A servo motor turns a robot's forearm through one pair of spur gears in oil and a 79:1 reducer. This is the motor's gear. Distances in mm are from the motor's mounting face.

- Motor shaft: 14 across, 30 long, with a 5 mm key and an M6 thread in its end. A shoulder stands 4 from the face.
- Mating wheel: 34 teeth, module 1.5, 20°, 8 wide, from 32 to 40. Its axis is 48 from the motor's.
- Two more wheels, 54 across, turn on that same axis at other speeds, from 12 to 20 and from 22 to 30. This gear must not touch them in service.
- Peak torque 1.3 N m, up to 3,900 rpm, often reversing.
- The end screw must not stand out past 42.
- The gear must come off with the motor, through the 50 mm hole that centres the motor.
- 800 a year.

A 48 mm centre distance and 34 teeth on the wheel leave 30 for this gear, 48 across the tips. Those teeth must sit beyond the end of the shaft, past two foreign wheels. So they end a long slim hub, and come out past those wheels only with all teeth in line.

The hub is 26 across. A foreign wheel's tip comes to 48 − 27 = 21 from the motor's axis, which leaves 8 clear. The 14 mm bore ends 31 from the face, 1 past the shaft, so the end washer presses on the gear and not on the shaft. A 20 mm recess within the teeth takes washer and screw head.

Reversing teeth want a hard skin, so I use 16MnCr5, turned, broached, hobbed, case-hardened and ground. The keyway is 5.1 wide, because it is hardened as broached and must still pass a 5 mm key. The clamped end carries the torque: even 5 kN on a 7.7 mm radius holds 3.9 N m at a friction of 0.1.

The part in CadQuery (millimetres):

```python
"""Roll pinion. The motor's mounting face lies at z = 45, and z runs away from the motor."""

import math
import cadquery as cq

LEAD_IN = 0.5
MODULE, BACKLASH = 1.5, 0.05  # of every gear; each of a pair is thinned by the backlash


def polar(radius, angle):
    return radius * math.cos(math.radians(angle)), radius * math.sin(math.radians(angle))


def tip(teeth):
    return MODULE * (teeth + 2)


WRIST_MOTOR_SHAFT, WRIST_MOTOR_COLLAR, WRIST_MOTOR_KEY = 14, 4, 5
WRIST_MOTOR_FACE = 45
PINION_TEETH = 30
GEAR_WIDTH = 8
PINION_D = tip(PINION_TEETH)
GEAR_PLANE = 77
HUB_D = 26
SCREW_BORE_D, SCREW_BORE_FLOOR = 20, 76
KEYWAY_ROOM = 0.1  # onto a wrist pinion's keyway, which is hardened as broached; the end screw clamps the pinion, so the key does not work in it


def keyway_top(shaft, key):
    """From the axis to the floor of a hub's keyway, DIN 6885."""
    return shaft / 2 + key / 2 - 0.2


def half_gap(teeth, radius):
    """Half the angle of the gap between two 20 degree involute teeth, at that radius."""
    pitch = MODULE * teeth / 2
    angles = [math.acos(min(pitch * math.cos(math.radians(20)) / r, 1)) for r in (radius, pitch)]
    here, there = (math.tan(a) - a for a in angles)
    return math.degrees(math.pi / (2 * teeth) + BACKLASH / (2 * pitch) + here - there)


def spur_gaps(teeth, z0, z1):
    pitch = MODULE * teeth / 2
    radii = [pitch - 1.25 * MODULE, max(pitch * math.cos(math.radians(20)), pitch - 1.1 * MODULE), pitch, pitch + 1.1 * MODULE]
    left, right = ([polar(r, 180 / teeth + side * half_gap(teeth, r)) for r in radii] for side in (1, -1))
    gap = (
        cq.Workplane("XY", origin=(0, 0, z0))
        .moveTo(*left[1])
        .lineTo(*left[0])
        .lineTo(*right[0])
        .lineTo(*right[1])
        .threePointArc(right[2], right[3])
        .lineTo(*left[3])
        .threePointArc(left[2], left[1])
        .close()
        .extrude(z1 - z0)
        .val()
    )
    return cq.Workplane("XY").polarArray(0, 0, 360, teeth).eachpoint(lambda loc: gap.moved(loc))


z0 = WRIST_MOTOR_FACE + WRIST_MOTOR_COLLAR
z1 = GEAR_PLANE + GEAR_WIDTH
hub, outside = HUB_D / 2, PINION_D / 2
bore, screw_bore = WRIST_MOTOR_SHAFT / 2, SCREW_BORE_D / 2

# (radius, z), with every free corner chamfered
profile = [
    (hub - LEAD_IN, z0),
    (hub, z0 + LEAD_IN),
    (hub, GEAR_PLANE),
    (outside - LEAD_IN, GEAR_PLANE),
    (outside, GEAR_PLANE + LEAD_IN),
    (outside, z1 - LEAD_IN),
    (outside - LEAD_IN, z1),
    (screw_bore + LEAD_IN, z1),
    (screw_bore, z1 - LEAD_IN),
    (screw_bore, SCREW_BORE_FLOOR),
    (bore + LEAD_IN, SCREW_BORE_FLOOR),
    (bore, SCREW_BORE_FLOOR - LEAD_IN),
    (bore, z0 + LEAD_IN),
    (bore + LEAD_IN, z0),
]
blank = cq.Workplane("XZ").polyline(profile).close().revolve(360, (0, 0, 0), (0, 1, 0))

keyway = cq.Workplane("XY", origin=(0, 0, z0)).box(
    keyway_top(WRIST_MOTOR_SHAFT, WRIST_MOTOR_KEY),
    WRIST_MOTOR_KEY + KEYWAY_ROOM,
    z1 - z0,
    centered=(False, True, False),
)

result = blank.cut(keyway).cut(spur_gaps(PINION_TEETH, GEAR_PLANE, z1))
```
